Between an oven's hot, insulated chamber and its wiring bay stands this wall, chamber side at x 200.5. It is lowered in from above. The door latch pulls its front edge forward with 200 N. x is from the cabinet's middle, y from its rear, z from the base.

- Front frame: y 582.5; M5, x 192, z 65, 240, 280, 455
- Keeper bar, tapped for these screws, behind this wall's front edge: x 180 to 198, 6 thick, z 55 to 465
- Base: ST4.2, x 211.5, y 160, 310, 460
- Chamber bearers: webs 3 thick, 43 high, at y 82 and 484; feet 3 high, 50 forward
- Chamber stays: ST4.2, y 292, 502, z 482
- Heater access plugs: 100 × 320, y 187, 397, z 260; covers ST4.2, z 93, 427
- Grommets 16: y/z 47/272, 457/469.5, 265/152, 319/152
- Tube 6.35, dropped in: y 56.5, z 484
- Terminal block: ST2.9, y 265, 319, z 110
- Mains bracket: M4, y 16, z 100, 120
- Breaker: free to y 70, z 56

Nine cable clips, places free. Roof z 518.8. 600 a year.

The latch pulls parallel to this wall, and in its plane even thin sheet is stiff, so 1.2 mm is enough. I use galvanised DX51D, laser cut with three bends; inside the cabinet it needs no paint.

- **Front lip:** 24 mm, turned toward the chamber. It lies behind the front frame, and the keeper's screws pass through both into the keeper bar. They sit 9 mm beside the wall's plane, so the pull also bends the lip; the bar spreads it along the lip. Even if only 100 mm of lip took it all, 200 N × 9 mm = 1800 N mm on 100 × 1.2² / 6 = 24 mm³ makes 75 N/mm², well below this steel's yield.
- **Foot and top lips:** 19 mm, turned toward the bay, where the foot's screws are.
- **Lower edge:** the foot is 344.5 mm long and stands between the bearers. Elsewhere the edge is 4.5 mm up, 1.5 mm above the bearers' feet. A notch 7.5 mm wide, open below, drops over the front web.
- **Rear corner:** cut away to y 88 and z 56, for the breaker and the rear bearer.
- **Tube slot:** 10 mm wide and open at the top, so the bent tube is laid in, not threaded through.
- **Hatches:** two openings of 100 × 320 mm reach the heaters' terminals without taking the wall out.

CAD program (FreeCAD, mm):

```python
"""Partition, laid flat: x is the brief's y, y is its z, and z runs from the chamber side toward the bay.

STAY_Z, BLOCK_Z, TUBE_Z and the heights of grommets and clips count from the bench, 36 below the base's top.
"""

import math

import FreeCAD as App
import Part
from FreeCAD import Vector

DEPTH = 584
HEIGHT = 520
FOOT_H = 26
RAIL_H = 8
BASE_T = 2
BASE_Z = FOOT_H + RAIL_H
FLOOR_Z = BASE_Z + BASE_T
MID_Z = FLOOR_Z + HEIGHT / 2
SKIN_T = 1.2
LIP = 19
CORNER_R = 6
PILOT, CLEAR_ST, SMALL_PILOT = 3.3, 4.8, 2.3  # for tapping screws ST4.2 and ST2.9
CLEAR = {4: 4.5, 5: 5.5, 6: 6.6}
SERVICE_Z = FLOOR_Z + 30
FRAME_T = 1.5
FRAME_PLAY = 0.5
FRAME_H = HEIGHT - SKIN_T - FRAME_PLAY
PARTITION_X, PARTITION_Y0, PARTITION_LIP = 200.5, 4, 24
PARTITION_SCREWS = [(PARTITION_X + 11, y) for y in (160, 310, 460)]
PARTITION_PLAY = 1.5  # round the chamber's bearers
HATCH, HATCH_LAP = (100, 320), 14  # in the partition, one before each heater on the bay side
HATCH_PITCH = HATCH[1] + HATCH_LAP
KEEPER_X, MULLION_SCREW_Z = 192, 195
BREAKER_ROOM = (160, 70, SERVICE_Z + 26)  # the corner kept free for the breaker: from x, to y, to z
BORE = 356
BORE_L = 508
WALL = 5
SHELL = BORE + 2 * WALL
FLANGE_Y = 594
BACK_Y = FLANGE_Y - BORE_L - WALL
RIB_H = 25
RIB_PITCH = 210
RIB_Y = 292
RIBBED = SHELL + 2 * RIB_H
RIB_YS = (RIB_Y, RIB_Y + RIB_PITCH)
BOSS_L = 17.5
BOSS_H = BOSS_L - WALL
BEARER_T = 3
BEARER_H = MID_Z - RIBBED / 2 - FLOOR_Z
BEARER_LEG = 50
PERCH_HOLE_Y = 18
PERCH_RISE = 9
CARRIED_YS = (BACK_Y + PERCH_HOLE_Y + 1, RIB_YS[-1])  # the chamber's ribs that stand on the bearers
BEARER_YS = [y - PERCH_HOLE_Y for y in CARRIED_YS]
STAY_Z = MID_Z + RIBBED / 2
STAY_SCREW_H = 14
HEATER_YS = [y - RIB_PITCH / 2 for y in RIB_YS]
LEAD_Z = -108
BULB_BESIDE = 60
CAPILLARY_D = 1.5
CAPILLARY_Z = STAY_Z + CAPILLARY_D
SLAB_R = 10
KEEPER_SCREW_Z = 20
KEEPER_BAR_ZS = (-MULLION_SCREW_Z, -KEEPER_SCREW_Z, KEEPER_SCREW_Z, MULLION_SCREW_Z)
ELBOW_RISE = 12
TUBE_Z = 520
TUBE_NOTCH = 10
ELBOW_Y = BACK_Y - BOSS_H - ELBOW_RISE
BLOCK_Y = RIB_Y
BLOCK_Z = 146
TAB_BLOCK_SPAN = 54
GROMMET_HOLE = 16
FEED_GROMMET_Y = 27  # the heaters' leads pass beside the hatches, so that the covers come off freely
P_CLIP_EAR = 8
P_CLIP_D, LOOM_CLIP_D = 8, 11  # for three wires, and for seven
P_CLIP_SCREW = {d: d / 2 + P_CLIP_EAR for d in (P_CLIP_D, LOOM_CLIP_D)}
LEAD_OFF = 34
GROMMETS = [(BACK_Y - LEAD_OFF, MID_Z + P_CLIP_SCREW[P_CLIP_D]), (HEATER_YS[1] + BULB_BESIDE, CAPILLARY_Z),
            *((BLOCK_Y + s * FEED_GROMMET_Y, MID_Z + LEAD_Z) for s in (-1, 1))]  # limiter, capillary, rear and front heaters
LIMITER_RISER_Y, LOOM_RISER_Y, LOOM_Z, SUPPLY_Z = 100, 515, 110, 88  # the looms run under the hatches, clear of the capillary
# clips: y, z, angle
P_CLIPS = [(LIMITER_RISER_Y, 225, 0), (135, LOOM_Z, -90), (215, LOOM_Z, -90),
           (115, SUPPLY_Z, -90), (260, SUPPLY_Z, -90)]  # on the partition: three for the limiter's harness, two for the supply
LOOM_CLIPS = [(370, LOOM_Z, -90), (455, LOOM_Z, -90), (LOOM_RISER_Y, 210, 0), (LOOM_RISER_Y, 325, 0)]
BLOCK_SCREW_YS = (BLOCK_Y - TAB_BLOCK_SPAN / 2, BLOCK_Y + TAB_BLOCK_SPAN / 2)
MAINS_SCREW_Y = 16
MAINS_SCREW_PITCH = 20
X, Y, Z = Vector(1, 0, 0), Vector(0, 1, 0), Vector(0, 0, 1)


def fold(corner, inward, up, length, leg, t):
    """A square bend with its leg. corner: the middle of the sharp outer edge."""
    outer = 2 * t
    along = inward.cross(up)
    start = corner - along * (length / 2)

    def at(a, b):
        return start + inward * a + up * b

    mid_out = outer - outer * math.sqrt(0.5)
    mid_in = outer - (outer - t) * math.sqrt(0.5)
    profile = Part.Wire([
        Part.Arc(at(outer, 0), at(mid_out, mid_out), at(0, outer)).toShape(),
        Part.makePolygon([at(0, outer), at(0, leg), at(t, leg), at(t, outer)]).Edges[0],
        Part.LineSegment(at(0, leg), at(t, leg)).toShape(),
        Part.LineSegment(at(t, leg), at(t, outer)).toShape(),
        Part.Arc(at(t, outer), at(mid_in, mid_in), at(outer, t)).toShape(),
        Part.LineSegment(at(outer, t), at(outer, 0)).toShape(),
    ])
    return Part.Face(profile).extrude(along * length)


CLINCH = {3: (4.2, 6.3, 1.5), 4: (5.4, 7.9, 2), 5: (6.4, 8.7, 2), 6: (8.7, 11, 4)}  # shank, body, body's height

t, bend, front, high = SKIN_T, 2 * SKIN_T, DEPTH - FRAME_T, FRAME_H
_, room_y, room_z = BREAKER_ROOM
end, over = DEPTH - LIP - 1, BEARER_T + PARTITION_PLAY
foot = (BEARER_YS[0] + BEARER_LEG + PARTITION_PLAY, BEARER_YS[1] - 2 * PARTITION_PLAY - BEARER_T)


def hole(x, y, d):
    """A round hole through the sheet."""
    return Part.makeCylinder(d / 2, t, Vector(x, y, 0))


def window(x, y, length, width, r):
    """A rectangular opening with round corners, centred on x, y."""
    box = Part.makeBox(length, width, t, Vector(x - length / 2, y - width / 2, 0))
    return box.makeFillet(r, [e for e in box.Edges if e.BoundBox.ZLength > t / 2])


def slot(x, y, span, width):
    """An upright slot centred on x, y. span: between the centres of its ends."""
    r, h = width / 2, span / 2
    outline = Part.Wire([
        Part.LineSegment(Vector(x + r, y - h, 0), Vector(x + r, y + h, 0)).toShape(),
        Part.Arc(Vector(x + r, y + h, 0), Vector(x, y + h + r, 0), Vector(x - r, y + h, 0)).toShape(),
        Part.LineSegment(Vector(x - r, y + h, 0), Vector(x - r, y - h, 0)).toShape(),
        Part.Arc(Vector(x - r, y - h, 0), Vector(x, y - h - r, 0), Vector(x + r, y - h, 0)).toShape(),
    ])
    return Part.Face(outline).extrude(Z * t)


sheet = Part.makeBox(front - bend - PARTITION_Y0, high - bend - over, t, Vector(PARTITION_Y0, over, 0))
sheet = sheet.fuse(Part.makeBox(foot[1] - foot[0], over, t, Vector(foot[0], bend, 0)))  # it stands between the bearers

openings = [
    window(0, 0, 2 * (BEARER_YS[0] + 2 * BEARER_T), 2 * (room_z - FLOOR_Z), CORNER_R),
    slot(BEARER_YS[1] + BEARER_T - PARTITION_PLAY / 2, 0, 2 * (BEARER_H - PERCH_RISE), 2 * BEARER_T + PARTITION_PLAY),
    slot(ELBOW_Y, high, 2 * (high + FLOOR_Z - TUBE_Z), TUBE_NOTCH),  # the chamber tube drops in here
]
openings += [hole(y, z - FLOOR_Z, GROMMET_HOLE) for y, z in GROMMETS]
for y in HEATER_YS:
    openings.append(window(y, HEIGHT / 2, *HATCH, SLAB_R))
    openings += [hole(y, HEIGHT / 2 + s * HATCH_PITCH / 2, PILOT) for s in (-1, 1)]
openings += [hole(y, BLOCK_Z - FLOOR_Z, SMALL_PILOT) for y in BLOCK_SCREW_YS]
openings += [hole(MAINS_SCREW_Y, BLOCK_Z - FLOOR_Z + s * MAINS_SCREW_PITCH / 2, CLINCH[4][0]) for s in (-1, 1)]
for d, clips in ((P_CLIP_D, P_CLIPS), (LOOM_CLIP_D, LOOM_CLIPS)):
    for y, z, angle in clips:
        a = math.radians(angle)
        openings.append(hole(y + P_CLIP_SCREW[d] * math.cos(a), z - FLOOR_Z + P_CLIP_SCREW[d] * math.sin(a), PILOT))
openings += [hole(y, STAY_Z + STAY_SCREW_H - FLOOR_Z, CLEAR_ST) for y in RIB_YS]
sheet = sheet.cut(openings)

partition = sheet.multiFuse([
    fold(Vector(sum(foot) / 2, 0, 0), Y, Z, foot[1] - foot[0], LIP, t),
    fold(Vector((room_y + end) / 2, high, 0), Y * -1, Z, end - room_y, LIP, t),
    fold(Vector(front, high / 2, t), X * -1, Z * -1, high - 4 * bend, PARTITION_LIP, t),
]).removeSplitter()

screws = [Part.makeCylinder(PILOT / 2, t, Vector(y, 0, x - PARTITION_X), Y) for x, y in PARTITION_SCREWS]
screws += [Part.makeCylinder(CLEAR[5] / 2, t, Vector(front - t, HEIGHT / 2 + z, KEEPER_X - PARTITION_X), X)
           for z in KEEPER_BAR_ZS]

result = partition.cut(screws).removeSplitter()
Part.show(result)
```
